Fifty times a year a robot hand needs its back closed over wire liners and a loop of thumb lead that reaches y = 18; the cover takes knocks but no grip load. From the middle of the wrist, on the base's top face (x toward the index finger, y toward the back, z up) it rests on four posts with M2 threads at y = 15, (x, z) = (-30, 74), (45, 75), (-20, 47) and (4.5, 92), clears a 38 × 26 mm wrist bracket up to z = 34 and the two 7 mm screw heads on its back, which reach y = 17 at x = ±12.5, z = 16.5, and can be steadied on the little finger's fork, whose side lies 9.7 mm from a pivot at (-27, -3, 118) leaning 4° outward. The finger forks' backs stand 13.5 mm behind their pivots, of which the other three are at (-6, -2, 124), (15, -1, 130) and (36, 1, 130), and the thumb swings 90° about an axis through (27, -3, 52) that leans 22° toward +x, needing 17 mm above and below that point and 16.5 mm behind it, and the full depth on its +x side, where the room widens upward. On the little finger's side the cover meets the palm's front shell, whose edge runs by (y, z) = (7, 31), (11.5, 56), (6.5, 80) and (-8.5, 104.5); on the thumb's side it stops, above the thumb, at a plate whose back is at y = -5, and below the thumb it leaves free the 6.5 mm cable that comes out of the bracket's +x face at y = 0, z = 27.5, in a bush 12 mm across.

A thin curved shell with several cut-outs, 50 a year, points to sintered PA12, printed with its show face up.

The wall is 2 mm, and the corner by the index knuckle is shaped to keep it. The outside bulges to y = 25 at z = 80, and there is still room for the thumb lead's loop lower down. Four 8 mm bosses reach in to the posts at y = 15. Each M2 head is sunk and bears on 3 mm of plastic.

The far corner by the little knuckle is a long way from any post. There the cover wraps round the edge of the hand and ends in a conical boss beside the fork. It stands 0.6 mm off the fork's side and has a hole for an M3 insert, so a set screw can bridge the gap and stop the corner from moving.

The top edge stops behind the fingers with 0.4 mm to the forks' backs. At the index finger's outer corner a square room for the fork, under an outside with a back power of 3, would cut through the shell: above z = 113.6 the wall would thin from 2 mm at x = 36 to nothing at x = 42 and be open to x = 46, with feather edges that a knock will chip. So that room has a corner of 9 mm radius, which follows the fork's rounded back with at least 0.4 mm of air, and the back power of the last two rows is 4.5, which leaves 2 mm of wall there; a power of 4 would leave 1.7 mm at the top edge. On the thumb side the shell is cut away over the thumb's whole sweep.

CAD program (CadQuery, mm):

```python
"""Back cover."""

import math
import cadquery as cq

WALL = 2
PLAY = 0.3                              # between printed pieces that move
SEAM = 0.4                              # shadow gap round a cover
M2_CLEAR = 2.4
M2_HEAD = 4.4
GRIP = 3
FINGERS = {  # size, knuckle, splay, and bend of the knuckle as it stands
    "little": ("Short", (-27, -3, 118), -4, 0),
    "ring": ("Long", (-6, -2, 124), 0, 5),
    "middle": ("Long", (15, -1, 130), 0, 33.5),
    "index": ("Short", (36, 1, 130), 0, 48.5)}
FORK_FOOT = -16
FORK_CORNER = 9                         # radius of the index fork's room, which follows the fork's rounded back
BACK_ROWS = ((12, -20, 20, -30, 17, 5, 5, 4), (28, -26, 22.5, -30, 19, 4.5, 5, 4), (45, -35, 31, -30, 22, 4, 5, 4), (62, -41, 50, -30, 24, 4, 5, 4),
             (80, -44, 53, -30, 25, 4.3, 5, 4), (100, -43, 50, -30, 23, 3.8, 5, 4), (116, -41.5, 48.5, -30, 19, 4.5, 5, 4), (131, -41, 48.5, -30, 17.5, 4.5, 5, 4))
BACK_SEAM = [(40, 14, 0), (11.5, 14, 1), (8, 31), (12, 42), (12.5, 56), (11, 70), (7.5, 80.5), (0, 93.5), (-7.5, 105), (-14, 114), (-11, 127), (1, 128), (6.5, 116, 3), (40, 100, 0)]
BACK_THUMB_SIDE = [(40, 14, 0), (11.5, 14, 1), (8, 40, 0), (-4.6, 50, 0), (-4.6, 112, 10), (7, 128, 0), (40, 128, 0)]
BACK_TOP = [(-37, 150, 0), (-37, 116, 0), (-22, 116), (-4, 121), (16, 126), (40, 125), (70, 116, 0), (70, 150, 0)]
BACK_SCREWS = [(-30, 74), (45, 75), (-20, 47), (4.5, 92)]
POST_TOP = 15                           # y of the posts that carry the back cover
EAR_INSERT = 4                          # diameter and length of the M3 heat-set insert
EAR, EAR_SUNK = (10.3, 16.3), 1.5       # inside and outside of the cover's boss, from the little finger's middle
ROOT_AT, ROOT_TILT = (27, -3, 52), 22
BRACKET = (38, 26)
BRACKET_Z = (11, 34)


def section(z, x0, x1, y0, y1, n, mid):
    """The outline at height z, widest at y = mid. n (back, front): 2 an ellipse, 3 full, 6 nearly square."""
    x, half, edges = (x0 + x1) / 2, (x1 - x0) / 2, []
    for deep, power in zip((y1 - mid, y0 - mid), n):
        turns = [k * math.pi / 200 for k in range(201)]
        rise = [math.sin(t) ** (2 / power) if 0 < k < 200 else 0 for k, t in enumerate(turns)]
        fine = [cq.Vector(x + half * math.copysign(abs(math.cos(t)) ** (2 / power), math.cos(t)), mid + deep * r, z) for t, r in zip(turns, rise)]
        run = [0]
        for a, b in zip(fine, fine[1:]):
            run.append(run[-1] + (b - a).Length)
        points = []
        for k in range(1, 12):
            s = run[-1] * k / 12
            i = max(j for j in range(200) if run[j] <= s)
            points.append(fine[i] + (fine[i + 1] - fine[i]) * ((s - run[i]) / (run[i + 1] - run[i])))
        ways = [cq.Vector(0, math.copysign(run[-1] / 12, way * deep), 0) for way in (1, -1)]
        edges.append(cq.Edge.makeSpline([fine[0], *points, fine[-1]], tangents=ways, parameters=[float(k) for k in range(13)], scale=False))
    return cq.Wire.assembleEdges(edges)


def even(rows, count):
    """Rows at even steps, on curves that pass through the given ones and never overshoot them."""
    steps = [math.hypot(b[0] - a[0], max(abs(v - u) for u, v in zip(a[1:5], b[1:5]))) for a, b in zip(rows, rows[1:])]
    rates = [[(v - u) / h for u, v in zip(a, b)] for a, b, h in zip(rows, rows[1:], steps)]
    slopes = [rates[0], *([2 * p * q / (p + q) if p * q > 0 else 0 for p, q in zip(a, b)] for a, b in zip(rates, rates[1:])), rates[-1]]
    for i in range(count):
        s, k = i * sum(steps) / (count - 1), 0
        while k < len(steps) - 1 and s > steps[k]:
            s, k = s - steps[k], k + 1
        t, h = s / steps[k], steps[k]
        r = [(1 + 2 * t) * (1 - t) ** 2 * a + t * (1 - t) ** 2 * h * p + t * t * (3 - 2 * t) * b + t * t * (t - 1) * h * q
             for a, b, p, q in zip(rows[k], rows[k + 1], slopes[k], slopes[k + 1])]
        yield (*r[:5], (r[5], r[6]), r[7])


def body(rows, wall=0):
    """A smooth solid along Z through rows (z, x0, x1, y0, y1, n back, n front, mid).
    With wall: the room inside it, which runs past both ends."""
    if wall:
        near = [(rows[max(k - 1, 0)], rows[min(k + 1, len(rows) - 1)]) for k in range(len(rows))]
        rows = [[r[0], *(r[i] + wall * math.hypot(1, (b[i] - a[i]) / (b[0] - a[0])) * (1 if i % 2 else -1) for i in range(1, 5)), *r[5:]]
                for r, (a, b) in zip(rows, near)]
        rows[0][0] -= 1
        rows[-1][0] += 1
    return cq.Workplane(obj=cq.Solid.makeLoft([section(*r) for r in even(rows, 12)]))


def outline(plane, corners):
    """A closed wire through corners (u, v, radius); a corner with no radius is rounded as far as its sides allow."""
    points, count, arcs = [cq.Vector(c[0], c[1]) for c in corners], len(corners), []
    sides = [(points[k - 1] - at, points[(k + 1) % count] - at) for k, at in enumerate(points)]
    halves = [back.getAngle(on) / 2 for back, on in sides]
    wanted = [(c[2] / math.tan(h) if len(c) > 2 else 1000) * (h < 1.56) for c, h in zip(corners, halves)]
    for k, (at, (back, on), half) in enumerate(zip(points, sides, halves)):
        reach = min(wanted[k], *(side.Length - min(wanted[j % count], side.Length / 2) for side, j in ((back, k - 1), (on, k + 1))))
        middle = at + (back.normalized() + on.normalized()).normalized() * (reach * (1 - math.sin(half)) / math.cos(half)) if reach else None
        arcs.append((at + back.normalized() * reach, middle, at + on.normalized() * reach))
    wire = plane.moveTo(arcs[0][0].x, arcs[0][0].y)
    for (_, middle, end), (following, _, _) in zip(arcs, arcs[1:] + arcs[:1]):
        if middle is not None:
            end = following if (following - end).Length < 0.05 else end
            wire = wire.threePointArc(middle, end)
        if (following - end).Length > 1e-6:
            wire = wire.lineTo(following.x, following.y)
    return wire.close()


def grown(corners, by):
    """The corners of an outline that lies so much further out."""
    points, out = [cq.Vector(c[0], c[1]) for c in corners], []
    way = math.copysign(1, sum(a.cross(b).z for a, b in zip(points, points[1:] + points[:1])))
    for k, corner in enumerate(corners):
        a, b = (points[k] - points[k - 1]).normalized(), (points[(k + 1) % len(points)] - points[k]).normalized()
        at = points[k] + (a + b).cross(cq.Vector(0, 0, way)) * (by / (1 + a.dot(b)))
        out.append((at.x, at.y, *corner[2:]))
    return out


def sharp(*corners):
    """Corners that are square unless they name a radius."""
    return [c if len(c) > 2 else (*c, 0) for c in corners]


def side_profile(corners, x0, x1):
    """A (y, z) outline extruded from x0 to x1."""
    return outline(cq.Workplane("YZ", origin=(x0, 0, 0)), corners).extrude(x1 - x0)


def front_profile(corners, y0, y1):
    """An (x, z) outline extruded from y0 to y1."""
    return outline(cq.Workplane("XZ", origin=(0, y0, 0)), corners).extrude(y0 - y1)


def block(x, y, z):
    """A box between the two limits of each axis."""
    return cq.Workplane("XY").box(x[1] - x[0], y[1] - y[0], z[1] - z[0], centered=False).translate((x[0], y[0], z[0]))


def placed(piece, at, tilt):
    """A piece tilted about Y, then moved to its place."""
    return piece.rotate((0, 0, 0), (0, 1, 0), tilt).translate(at)


def at_ear(piece):
    """A piece along Z, laid outward from the little finger's middle."""
    _, at, splay, _ = FINGERS["little"]
    return placed(piece, at, splay - 90)


room = (
    body(BACK_ROWS, WALL)
    .cut(front_profile(grown(BACK_TOP, WALL), -40, 40))
    .cut(at_ear(cq.Workplane("XY", origin=(0, 0, EAR[0] - 1)).circle(13 / 2).extrude(EAR[1] - EAR[0] + 1)))
    .cut(cq.Workplane("XZ", origin=(0, POST_TOP, 0)).pushPoints(BACK_SCREWS).circle(8 / 2).extrude(POST_TOP - 30))
)

reach = (
    side_profile(BACK_THUMB_SIDE, -16.5, 60)
    .union(side_profile(BACK_SEAM, -60, -16.5))
    .cut(front_profile(BACK_TOP, -40, 50))
)
# Room for the knuckles, for the thumb as it swings out flat, and for the wrist and its screws.
for name, (_, at, splay, _) in FINGERS.items():
    knuckle = block((-EAR[0] if name == "little" else -13, 10.2), (-30, 13.9), (FORK_FOOT - SEAM, 30))
    if name == "index":
        knuckle = block((-13, 10.2), (-30, 13.9), (FORK_FOOT - SEAM, FORK_FOOT - SEAM + 50)).edges("|Z and >X and >Y").fillet(FORK_CORNER)
    reach = reach.cut(placed(knuckle, at, splay))
reach = (
    reach
    .cut(placed(front_profile(sharp((-13, -17), (45, -17), (45, 39), (15, 17), (-13, 17)), -20, 16.5), ROOT_AT, ROOT_TILT))
    .cut(placed(front_profile(sharp((1.5, -19, 3), (45, -19), (45, 39.3), (1.5, 7.4, 3)), 0, 50), ROOT_AT, ROOT_TILT))
    .cut(block((-BRACKET[0] / 2 - PLAY, BRACKET[0] / 2 + PLAY), (-30, BRACKET[1] / 2 + PLAY), (0, BRACKET_Z[1] + 3)))
    .cut(front_profile(sharp((-16.8, 0), (30, 0), (30, 21), (-16.8, 21, 4)), 0, 50))
)

ear = outline(cq.Workplane("XZ"), sharp((0, EAR[0] + 2), (7.5, EAR[0] + 2), (4.2, EAR[1], 1.5), (0, EAR[1]))).revolve(360, (0, 0), (0, 1))
cover = body(BACK_ROWS).union(at_ear(ear)).cut(room).intersect(reach)

# The ear's insert and its counterbore
ear_seat = (0, 0, EAR[1] - EAR_SUNK)
cover = (
    cover
    .cut(at_ear(cq.Workplane("XY", origin=ear_seat).circle(EAR_INSERT / 2).extrude(-8.1)))
    .cut(at_ear(cq.Workplane("XY", origin=ear_seat).circle(4.6 / 2).extrude(24)))
)

# Screw holes, with the heads sunk from the back
screw_seat = (0, POST_TOP + GRIP, 0)
cover = (
    cover
    .cut(cq.Workplane("XZ", origin=screw_seat).pushPoints(BACK_SCREWS).circle(M2_CLEAR / 2).extrude(GRIP + 0.1))
    .cut(cq.Workplane("XZ", origin=screw_seat).pushPoints(BACK_SCREWS).circle(M2_HEAD / 2).extrude(-24))
)

result = cover
```
